The underside of our steering servo needs a cover that also holds the control board and clamps the lead. Take h from the cover's outer face and x from its middle.

At h 5.6 it meets an aluminium case, 40.5 x 20.5 mm with 1.5 mm corners, whose opening is 18.4 mm wide from x -3.5 to 15.7. The board's lower face lies at h 6.5 in that opening, and foam presses it toward the cover. The motor, 17 mm across at x -10.35, reaches down to h 1.3; below h 3.2 it is only 15.6 mm across. Four screws on 36 x 16 mm, 1.7 mm thick with heads 3.2 x 1.4 mm, seat at h 1.6 and must not stand proud.

The lead leaves in the middle of the +x end through a rubber relief, 6.2 x 3.2 mm, with flanges 1.2 mm apart. It must be gripped against the case. Dust, no water; 3,000 a year.

This is a shallow tray, moulded in PA6-GF30 and parted at the seam, with 0.75° of draft inside and out. The floor is 1 mm thick, which leaves 0.3 mm under the motor. The walls are 1.2 mm, to suit the relief's flanges.

Six ribs rise from the floor and end in lips at h 6.5. The lips enter the case's opening with 0.1 mm of play, so they locate the cover across its width, and their ends carry the board.

The notch for the relief is 2.8 mm deep against 3.2 mm of rubber. Closing the cover squeezes the rubber by 0.4 mm round the lead.

Each screw head sits in a corner notch with a 3.8 mm counterbore, 0.2 mm below the outer face. The boss is 5.6 mm across round the counterbore and narrows to 3.8 mm above it, which gives the board's parts more room and clears the motor's full width.

The model, in build123d:

```python
"""Bottom cover."""

from build123d import *

CASE_L, CASE_W, CASE_R = 40.5, 20.5, 1.5
WALL, DRAFT = 1.2, 0.75
SEAM_H = 5.6
SCREW_X, SCREW_Y = 18, 8
SCREW_CLEAR_D = 1.9
LIP_PLAY = 0.1
FLOOR_T, COVER_CHAMFER, COVER_FILLET = 1, 0.95, 0.6
NOTCH_R, NOTCH_DEPTH, NOTCH_SLOPE = 2.35, 1, 20
COUNTERBORE_D, SCREW_SEAT_H = 3.8, 1.6
COVER_BOSS_R, COVER_BOSS_H, COVER_POST_R = 2.8, 2.9, 1.9  # round the counterbore, and above it
LIP_T, LIP_L, LIP_X, NOTCH_DRAFT = 0.8, 0.8, (-1.2, 6, 13.2), 3
REBATE_X0 = -3.5
REBATE_X1 = 15.7
REBATE_X2 = 19.1
REBATE_Y = 9.2
TONGUE_Y = 5.6
POCKET_R = 1.6
CUTTER_R = 1.05
BOARD_H = 6.5  # the side of the board that carries the parts; the foam presses it against the cover's lips
RELIEF_W = 6.2
RELIEF_NOTCH_T = 2.8  # squeezes the relief's 3.2 of rubber by 0.4
UP = (Align.CENTER, Align.CENTER, Align.MIN)
SCREWS = [(sx * SCREW_X, sy * SCREW_Y) for sx in (-1, 1) for sy in (-1, 1)]


def level(h):
    return Plane.XY.offset(h)


def case_outline():
    with BuildSketch() as outline:
        RectangleRounded(CASE_L, CASE_W, CASE_R)
    return outline.sketch


def corners(r):
    """The four corners of the case, each rounded about its screw."""
    with BuildSketch() as outline:
        with GridLocations(2 * (SCREW_X + r), 2 * (SCREW_Y + r), 2, 2):
            RectangleRounded(4 * r, 4 * r, r)
    return outline.sketch


def room(boss_r, corner_r, inset=0):
    """Inside of a case shell, with a boss round each screw."""
    with BuildSketch() as outline:
        Rectangle(CASE_L - 2 * (WALL + inset), CASE_W - 2 * (WALL + inset))
        add(corners(boss_r + inset), mode=Mode.SUBTRACT)
        on_wall = lambda v: abs(v.X) > CASE_L / 2 - WALL - inset - 0.001 or abs(v.Y) > CASE_W / 2 - WALL - inset - 0.001
        fillet(outline.vertices().filter_by(on_wall), corner_r)
    return outline.sketch


def bay(half_width, inset=0):
    """The room of the electronics, which narrows between the screws at the lead end."""
    x0, x1, x2, y1, y2 = REBATE_X0 + inset, REBATE_X1 - inset, REBATE_X2 - inset, half_width - inset, TONGUE_Y - inset
    with BuildSketch() as outline:
        Polygon((x0, -y1), (x1, -y1), (x1, -y2), (x2, -y2), (x2, y2), (x1, y2), (x1, y1), (x0, y1), align=None)
        fillet(outline.vertices().filter_by(lambda v: abs(v.X - x1) > 0.01 or abs(v.Y) > y2 + 0.01), POCKET_R - inset)
        fillet(outline.vertices().filter_by(lambda v: abs(v.X - x1) < 0.01 and abs(v.Y) < y2 + 0.01), CUTTER_R + inset)
    return outline.sketch


def drafted(outline, h0, h1, angle):
    """An outline at level h0, extruded to h1; a positive angle narrows it."""
    neutral = Plane((0, 0, h0), z_dir=(0, 0, h1 - h0))
    prisms = [Solid.extrude(level(h0) * face, (0, 0, h1 - h0)) for face in outline.faces()]
    return [prism.draft(prism.faces().filter_by(Plane.XY, reverse=True), neutral, angle) for prism in prisms]


def lead_notch():
    """The notch in the cover's end wall that takes the strain relief."""
    with BuildSketch() as notch:
        with Locations((CASE_L / 2, 0)):
            Rectangle(4 * WALL, RELIEF_W + 0.1)
    return drafted(notch.sketch, SEAM_H, SEAM_H - RELIEF_NOTCH_T, NOTCH_DRAFT)


with BuildPart() as cover:
    add(drafted(case_outline(), SEAM_H, 0, DRAFT))
    chamfer(cover.edges().group_by(Axis.Z)[0], COVER_CHAMFER)
    add(drafted(corners(NOTCH_R), NOTCH_DEPTH, 0, -NOTCH_SLOPE), mode=Mode.SUBTRACT)
    add(drafted(room(COVER_BOSS_R, COVER_FILLET + 0.2), SEAM_H, FLOOR_T, DRAFT), mode=Mode.SUBTRACT)
    floor = cover.faces().filter_by(Plane.XY).sort_by(SortBy.AREA)[-2:].sort_by(Axis.Z)[-1]
    fillet(floor.edges(), COVER_FILLET)
    add(drafted(room(COVER_POST_R, COVER_FILLET), SEAM_H, COVER_BOSS_H, DRAFT), mode=Mode.SUBTRACT)
    # six ribs end in lips, which locate the cover and carry the board
    lip_y = REBATE_Y - LIP_PLAY - LIP_T
    lips = [(x, s * (lip_y + LIP_T * 0.75)) for x in LIP_X for s in (-1, 1)]
    with BuildSketch(mode=Mode.PRIVATE) as feet:
        with Locations(*lips):
            Rectangle(LIP_L, LIP_T * 1.5)
    add(drafted(feet.sketch, SEAM_H, FLOOR_T, -DRAFT))
    with BuildSketch(level(SEAM_H)):
        add(feet.sketch)
        add(bay(REBATE_Y, LIP_PLAY), mode=Mode.INTERSECT)
    extrude(amount=BOARD_H - SEAM_H)
    add(lead_notch(), mode=Mode.SUBTRACT)
    with Locations(*SCREWS):
        Cylinder(COUNTERBORE_D / 2, SCREW_SEAT_H, align=UP, mode=Mode.SUBTRACT)
        Cone(SCREW_CLEAR_D / 2 - 0.03, SCREW_CLEAR_D / 2 + 0.03, SEAM_H, align=UP, mode=Mode.SUBTRACT)

result = cover.part
```
